After a motor change, a fitter sets each main joint of the robot back to zero by eye, lining up a mark on one link with a mark on the next. Design the small marked piece for one side of the joint. Three joints use it, so we need 1,200 a year.

It sits on a milled flat of about 30 by 18 mm with two M4 threads, 16 mm apart and centred. Button-head screws, 7.6 mm across, go into them. The mark must lie midway between the threads, square to the line through them, and reach the edge next to the other link's mark. That edge may be either long side.

It carries no load. Oil mist settles on it and gets wiped off, so the mark must survive rubbing.

A mark that is wiped for years should be cut into the metal, not printed. A laser can engrave the line and cut the outline in one set-up, so the mark's place relative to the holes doesn't depend on a second clamping.

The plate is 2 mm 5052-H32 aluminium, 28 by 16 mm, which fits the smallest flat. It stays bare: paint would fill a line only 0.5 mm wide and 0.3 mm deep.

The line crosses the full 16 mm, so it reaches both long edges and the same plate serves all three joints. The 4.5 mm holes give the M4 screws 0.25 mm of play each way for setting. With the holes 8 mm from the line, the screw heads stop about 4 mm short of it.

The model, in build123d:

```python
"""Zero plate."""

import math
from typing import NamedTuple
from build123d import *

STOCK = 3
PITCH = {2: 0.4, 3: 0.5, 4: 0.7, 5: 0.8, 6: 1, 8: 1.25, 10: 1.5, 12: 1.75}
CLEAR = {2: 2.4, 3: 3.4, 4: 4.5, 5: 5.5, 6: 6.6, 8: 9, 10: 11}
DRILL_POINT = 140
ZERO_PLATE, ZERO_SCREWS, TICK = (28, 16, 2), [(-8, 0), (8, 0)], (1, 0.3)  # a milled tick's width and depth; the laser engraves this plate's line half as wide
K_FACTOR = 0.38
Z = Vector(0, 0, 1)


class Seat(NamedTuple):
    """A milled recess under a face: round (size is its diameter) or oblong. With no depth it is a spot face."""
    name: str
    face: Plane
    size: float | tuple
    depth: float = 0
    lead: float = 0
    fit: bool = False
    cored: float = 0  # the diameter that is open before this cut
    over: float = STOCK + 1  # how high the metal may stand above the face
    ledge: float = 0  # the diameter that is open under a cast ledge at the floor


class Holes(NamedTuple):
    """Like holes in one face: "drill", "tap" or "ream". sink is a counterbore's diameter and depth."""
    name: str
    face: Plane
    points: list
    kind: str
    d: float
    depth: float
    through: bool = False
    sink: tuple = ()
    fine: float = 0
    drilled: float = 0  # a tap drill that runs on as a passage
    countersink: float = 0

    @property
    def pitch(self):
        return self.fine or PITCH[self.d]

    @property
    def pilot(self):
        """The drill's diameter, and the depth to which it is full."""
        if self.kind == "tap":
            return round(self.d - self.pitch + 0.01, 1), self.drilled or self.depth + (0 if self.through else 3 * self.pitch)
        if self.kind == "ream":
            return self.d - 0.2, self.depth + (0 if self.through else 1.5)
        return self.d, self.depth

    def places(self, lift=0):
        """Where the heads of the screws bear."""
        return [self.face.location * Pos(x, y, lift - (self.sink[1] if self.sink else 0)) for x, y in self.points]


class Pass(NamedTuple):
    """A straight pass of an end mill along the x of its floor: a groove, or a flat on an upright wall."""
    name: str
    face: Plane
    run: float
    cutter: float
    over: float  # how high the metal may stand above the floor


def tick(face, length):
    return Pass("tick of the zero mark", face.offset(-TICK[1]), length, TICK[0], TICK[1] + 0.2)


def outline(nodes, plane=Plane.XY):
    """A closed outline, counter-clockwise. A node is a corner (x, y), a rounded corner (x, y, r) or a hub (x, y, r, HUB)."""
    radii = [n[2] if len(n) == 4 else 0 for n in nodes]
    runs = []
    for k, node in enumerate(nodes):
        j = (k + 1) % len(nodes)
        a, b = Vector(node[:2]), Vector(nodes[j][:2])
        out = (b - a).normalized().rotate(Axis.Z, math.degrees(math.asin((radii[k] - radii[j]) / (b - a).length)) - 90)
        runs.append([a + out * radii[k], b + out * radii[j]])
    ways = [(b - a).normalized() for a, b in runs]
    for k, node in enumerate(nodes):
        if len(node) == 3:
            back = node[2] * math.tan(math.radians(ways[k - 1].get_angle(ways[k])) / 2)
            runs[k - 1][1] -= ways[k - 1] * back
            runs[k][0] += ways[k] * back
    edges = []
    for k, node in enumerate(nodes):
        if len(node) > 2:
            edges.append(Edge.make_tangent_arc(runs[k - 1][1], ways[k - 1], runs[k][0]))
        edges.append(Edge.make_line(*runs[k]))
    return plane * Face(Wire(edges))


HUB = "hub"


def disc(r, x=0, y=0):
    return Face(Wire.make_circle(r, Plane((x, y, 0))))


def oblong(wide, high, r, x=0, y=0):
    return outline([(x + i * wide / 2, y + j * high / 2, r) for i, j in ((-1, -1), (1, -1), (1, 1), (-1, 1))])


def slot(length, wide, x=0, y=0):
    return outline([(x - (length - wide) / 2, y, wide / 2, HUB), (x + (length - wide) / 2, y, wide / 2, HUB)])


def round_body(section, plane=Plane.XY):
    """A half section of (r, height) corners, turned about the plane's axis."""
    return plane * Solid.revolve(outline(section, Plane.XZ), 360, Axis.Z)


def prism(face, plane, length):
    return Solid.extrude(plane * face, plane.z_dir * length)


def cutters(cut):
    """The metal that a seat, a pass or a set of holes takes away."""
    if isinstance(cut, Pass):
        return [prism(slot(cut.run + cut.cutter, cut.cutter), cut.face, cut.over)]
    if isinstance(cut, Seat):
        if isinstance(cut.size, tuple):
            return [prism(oblong(*cut.size, 10), cut.face.offset(-cut.depth), cut.depth + cut.over)]
        r = cut.size / 2
        mouth = [(r, -cut.lead), (r + cut.lead, 0), (r + cut.lead, 0.05), (0, 0.05)] if cut.lead else [(r, cut.over), (0, cut.over)]
        return [round_body([(0, -cut.depth), (r, -cut.depth), *mouth], cut.face)]
    r, (drill, deep) = cut.d / 2, cut.pilot
    tip = deep + drill / 2 / math.tan(math.radians(DRILL_POINT / 2))
    if cut.through:
        section = [(0, -cut.depth - 1), (r, -cut.depth - 1)]
    else:
        section = [(0, -tip), (drill / 2, -deep)] + ([(drill / 2, -cut.depth), (r, -cut.depth)] if drill < cut.d else [])
    top = max(cut.sink[0] if cut.sink else cut.d, cut.countersink) / 2
    mouth = [(r, -cut.sink[1]), (top, -cut.sink[1])] if cut.sink else [(r, r - top)] if cut.countersink else []
    section += mouth + [(top + 2 * bool(cut.countersink), 2), (0, 2)]
    hole = round_body(section)
    return [cut.face.location * Pos(x, y) * hole for x, y in cut.points]


def machine(cuts):
    """Cuts seats, passes and holes into the part that is being built."""
    for kind in (Seat, Pass, Holes):
        if tools := [tool for cut in cuts if isinstance(cut, kind) for tool in cutters(cut)]:
            add(tools, mode=Mode.SUBTRACT)


def allowance(angle, thickness):
    """The flat length of a bend whose inner radius is one thickness."""
    return math.radians(abs(angle)) * thickness * (1 + K_FACTOR)


def folded(flat, thickness, bends):
    """A blank in x and y, folded along lines across x: (x of the bend's middle, angle), upward if positive."""
    strips, place, start = [], Location(), -1000
    for x, angle in [*bends, (1000, 0)]:
        end = x - allowance(angle, thickness) / 2
        strip = prism(flat, Plane.XY, thickness).intersect(Solid.make_box(end - start, 2000, thickness + 2, Plane((start, -1000, -1)))).solids()[0]
        strips.append(place * strip)
        if angle:
            hinge = Axis((end, 0, 2 * thickness if angle > 0 else -thickness), (0, -1 if angle > 0 else 1, 0))
            strips.append(place * Solid.revolve(strip.faces().sort_by(Axis.X)[-1], abs(angle), hinge))
            start = x + allowance(angle, thickness) / 2
            place = place * Pos(hinge.position) * Rot(0, -angle, 0) * Pos(-hinge.position) * Pos(end - start, 0, 0)
    return strips


class Blank(NamedTuple):
    """A laser-cut blank: its outline with windows, plain holes (x, y, d), tapped holes (x, y, m), bends and engraved ticks (from, to)."""
    face: Face
    thickness: float
    holes: list = []
    taps: list = []
    bends: list = []
    ticks: list = []

    @property
    def flat(self):
        return self.face.cut(*[disc(d / 2, x, y) for x, y, d in self.holes + self.taps]).faces()[0]

    def on(self, x, y=0):
        """Where a point of the blank's underside comes to lie."""
        place = Location()
        for at, angle in self.bends:
            if x > at:
                length = allowance(angle, self.thickness)
                hinge = Vector(at - length / 2, 0, 2 * self.thickness if angle > 0 else -self.thickness)
                place = place * Pos(hinge) * Rot(0, -angle, 0) * Pos(-hinge) * Pos(-length, 0, 0)
        return place * Pos(x, y, 0)


def sized(points, d):
    return [(x, y, d) for x, y in points]


ZERO_BLANK = Blank(oblong(*ZERO_PLATE[:2], 1.5), ZERO_PLATE[2], sized(ZERO_SCREWS, CLEAR[4]), ticks=[((0, -ZERO_PLATE[1] / 2), (0, ZERO_PLATE[1] / 2))])
blank = ZERO_BLANK

with BuildPart() as piece:
    add(folded(blank.flat, blank.thickness, blank.bends))
    for a, b in ((Vector(*a, blank.thickness), Vector(*b, blank.thickness)) for a, b in blank.ticks):
        machine([tick(Plane((a + b) / 2, b - a, Z), (b - a).length)._replace(cutter=TICK[0] / 2)])

result = piece.part
```
